What it does: keeps a ball bearing from creeping out of its seat in a robot's aluminium wrist housing.

- Datum: the bearing's axis and the housing face round it. The bearing is 50 × 80 × 10 mm, and its outer ring ends flush with that face.
- Only the outer ring may be touched. The inner ring turns at up to 4,300 rpm.
- Bevel gears push the bearing outward with about 250 N.
- Four 8 mm oil holes open in the face, their centres 58.3 mm from the axis. They must stay open.
- Gears turn 7 mm in front of the face.
- It runs in gear oil and must come off for service.
- 1,000 a year.

With 7 mm of room and 250 N of thrust, a flat ring is enough. I laser-cut it from 2 mm S235 and leave it bare, since it runs in oil.

The 73 mm hole leaves 3.5 mm of overlap on the 80 mm outer ring and stays well outside the inner ring. The outside is 108 mm, because the oil holes begin at 58.3 − 4 = 54.3 mm radius and the ring ends at 54.

Between these edges there is room for three M5 button screws on a 94 mm circle, outside the bearing's seat. Each carries some 85 N. Ring and heads together stand 2 + 2.75 = 4.75 mm high, which leaves just over 2 mm to the gears. A cap screw's 5 mm head would leave none.

CAD program (OpenSCAD, mm):

```openscad
// Tube bearing retainer.

$fn = 96;

sheet = 2;
outer_d = 108;
bore_d = 73;
bolt_circle = 94;
bolt_count = 3;
clearance = 5.5; // M5
eps = 0.01;

module clear_holes() {
    for (k = [0 : bolt_count - 1])
        rotate([0, 0, 360 * k / bolt_count])
            translate([bolt_circle / 2, 0, -eps])
                cylinder(d = clearance, h = sheet + 2 * eps);
}

difference() {
    cylinder(d = outer_d, h = sheet, $fn = 180);
    translate([0, 0, -eps])
        cylinder(d = bore_d, h = sheet + 2 * eps, $fn = 180);
    clear_holes();
}
```
